Design the brass-coloured cover over the back of a display animal whose gears must stay visible. It sits on two M3 posts, 75 mm apart on the middle line. From the top of the rear post, with x forward along the line of the posts, gears 37.5 mm across turn on both flanks, 22 to 29 mm from the middle, with axes at x = -27, 5 and 39.5 mm, lying 13, 28 and 23 mm below the post tops. On the middle line there is room from 25 mm behind the post to 84 mm ahead. The posts' places scatter by a few tenths. People lift the 1 kg product by this cover, squeezing each side with about 15 N. 200 a year.

The gears shape this cover. A flat top 27 mm wide carries the screws, and a flap on each side falls by 33°. The front gears rise to about 4 mm below the post tops, where a flap as wide as elsewhere would touch them. So the flap narrows there and ends 19.7 mm from the middle, inside the gears' 22 mm. Its rear corners are cut back for the rear gears.

I use 0.8 mm brass C260, cut by laser and folded. Slots along each fold leave five bridges, 19.6 mm in all, which bend easily and keep the fold straight. A 15 N squeeze 10 mm out from the fold, spread by the hand, gives them about 70 MPa. A hard push on one corner would bend them.

The 3.8 mm screw holes take up the posts' scatter. Windows and louvres let the workings show.

The model, in FreeCAD:

```python
"""Back cover. x = 0 lies 20 mm behind the rear post, and z = 0 on the post tops."""

import math
import FreeCAD as App
import Part
from FreeCAD import Vector


def polar(length, angle):
    return Vector(length * math.cos(math.radians(angle)), length * math.sin(math.radians(angle)), 0)


def allowance(angle, thickness):
    return math.radians(abs(angle)) * thickness * (1 + K_FACTOR)


def row(start, pitch, count):
    return [start + k * pitch for k in range(count)]


LEFT, RIGHT = 1, -1
SIDES = (LEFT, RIGHT)
BRASS_T = 0.8
K_FACTOR = 0.38  # all bends have an inner radius of one thickness
BACK_SCREWS = (20, 95)
BACK_FLAP = 33
BACK_WINDOWS, BACK_VENTS, FIN_LOUVRES = row(29, 5.4, 11), row(17.3, 4.8, 5), row(85, 4.7, 3)
SLIT_W = 1.8
FOLD_Y = 13.5
FOLD_SLOT_W = 1.4
FOLD_SPANS = [(10.5, 30), (34.5, 55.5), (59.5, 80), (84.5, 102.5)]
FOLD_FROM, FOLD_TO = 5.7, 104.3  # where the outline crosses the folds
TIP_R = 0.6  # the points of the cover are rounded, so that they don't cut
TIP = (100, 35)
LAND = 0.8  # an outline crosses a fold squarely, this far to each side
COVER_HOLE = 3.8  # takes up the scatter of the posts
COVER_ARC_R, COVER_ARC_W, COVER_ARC_FROM, COVER_ARC_TO = 8, 2, 55, 80


def plate(wire):
    """A piece of sheet within a flat wire."""
    return Part.Face(wire).extrude(Vector(0, 0, BRASS_T))


def holes(diameter, *places):
    return [Part.makeCylinder(diameter / 2, BRASS_T, Vector(x, y, 0)) for x, y in places]


def shape(points):
    points = [Vector(x, y, 0) for x, y in points]
    return plate(Part.makePolygon(points + points[:1]))


def slot(start, end, width):
    """A round-ended slot along x, between the centres of its ends."""
    (x0, y), (x1, _), r = start, end, width / 2
    a1, a2 = Vector(x0, y + r, 0), Vector(x0, y - r, 0)
    b1, b2 = Vector(x1, y + r, 0), Vector(x1, y - r, 0)
    return plate(Part.Wire([
        Part.makeLine(a2, b2),
        Part.Arc(b2, Vector(x1 + r, y, 0), b1).toShape(),
        Part.makeLine(b1, a1),
        Part.Arc(a1, Vector(x0 - r, y, 0), a2).toShape(),
    ]))


def both(points):
    """A whole outline from its half at +y."""
    return [*points, *[(x, -y) for x, y in reversed(points)]]


def vents(points, dx):
    """A window and its mirror image across the middle line."""
    return [shape([(x + dx, side * y) for x, y in points]) for side in SIDES]


def fold_slots(spans, width=FOLD_SLOT_W):
    """Slots along a fold leave short bridges, which bend easily."""
    return [slot((start + width / 2, side * FOLD_Y), (end - width / 2, side * FOLD_Y), width)
            for start, end in spans for side in SIDES]


def folded(blank, angle, thickness=BRASS_T):
    """Bends both flaps of a flat blank down by an angle. The middle panel stays flat."""
    half = allowance(angle, thickness) / 2
    near, far = FOLD_Y - half, FOLD_Y + half
    centre = Vector(0, near, -thickness)
    middle = blank.common(Part.makeBox(110, 2 * near, 3 * thickness, Vector(-2, -near, -thickness)))
    flap = blank.common(Part.makeBox(110, 30, 3 * thickness, Vector(-2, far, -thickness)))
    flap.translate(Vector(0, -2 * half, 0))
    flap.rotate(centre, Vector(1, 0, 0), -angle)

    ends = [FOLD_FROM, *[x for span in FOLD_SPANS for x in span], FOLD_TO]
    bridges = []
    for x0, x1 in zip(ends[::2], ends[1::2]):
        section = Part.Face(Part.makePolygon([
            Vector(x0, near, 0), Vector(x0, near, thickness),
            Vector(x1, near, thickness), Vector(x1, near, 0), Vector(x0, near, 0)]))
        bridges.append(section.revolve(centre, Vector(-1, 0, 0), angle))

    side = flap.multiFuse(bridges)
    other = side.mirror(Vector(0, 0, 0), Vector(0, 1, 0))
    return middle.multiFuse([side, other]).removeSplitter()


def cover_screws(places):
    """The two screw holes of a cover, each with a pair of arcs on its outer side."""
    cuts = holes(COVER_HOLE, *[(x, 0) for x in places])
    middle, half = (COVER_ARC_FROM + COVER_ARC_TO) / 2, (COVER_ARC_TO - COVER_ARC_FROM) / 2
    inner, outer = COVER_ARC_R, COVER_ARC_R + COVER_ARC_W
    rim = Part.Wire([
        Part.Arc(polar(inner, half), polar(inner, 0), polar(inner, -half)).toShape(),
        Part.makeLine(polar(inner, -half), polar(outer, -half)),
        Part.Arc(polar(outer, -half), polar(outer, 0), polar(outer, half)).toShape(),
        Part.makeLine(polar(outer, half), polar(inner, half)),
    ])
    arc = plate(rim)
    for x, angle in zip(places, (180 - middle, middle)):
        for side in SIDES:
            place = App.Placement(Vector(x, 0, 0), App.Rotation(Vector(0, 0, 1), side * angle))
            cuts.append(arc.transformed(place.toMatrix()))
    return cuts


def back_windows(places):
    return [cut for x in places for cut in vents([(0, 3.7), (2.8, 3.7), (2.8, 6.8), (0, 8.1)], x)]


def back_blank():
    blank = shape(both([(0, 2.7), (FOLD_FROM, FOLD_Y - LAND), (FOLD_FROM, FOLD_Y + LAND), (11, 23), (38.5, 26), (43, 20.5), (66, 20.5), (77, 29), (78.5, 32), TIP,
                        (101, 30.5), (99, 28.5), (100.5, 22.5), (104.5, 22), (106, 16.5), (FOLD_TO, FOLD_Y + LAND), (FOLD_TO, 11.3), (102.7, 9)]))
    tips = [e for e in blank.Edges
            if abs(e.CenterOfMass.x - TIP[0]) < 1e-3 and abs(abs(e.CenterOfMass.y) - TIP[1]) < 1e-3]
    blank = blank.makeFillet(TIP_R, tips)

    cuts = [shape(both([(2.8, 2.7), (6, 6.4)]))]
    cuts += back_windows(BACK_WINDOWS)
    for k, x in enumerate(BACK_VENTS):
        cuts += vents([(0, 19.5), (1.9, 19.5), (1 - 0.1 * k, 21.3 + 0.5 * k), (-0.9 - 0.1 * k, 21.3 + 0.5 * k)], x)
    for k, x in enumerate(FIN_LOUVRES):
        cuts += vents([(0, 20), (2, 20), (-1, 30 + 0.5 * k), (-3, 30 + 0.5 * k)], x)
    cuts.append(slot((25.5, 0), (41, 0), SLIT_W))
    cuts.append(slot((74, 0), (89.5, 0), SLIT_W))
    cuts += cover_screws(BACK_SCREWS)
    cuts += fold_slots(FOLD_SPANS)
    return blank.cut(cuts)


result = folded(back_blank(), BACK_FLAP)
Part.show(result)
```
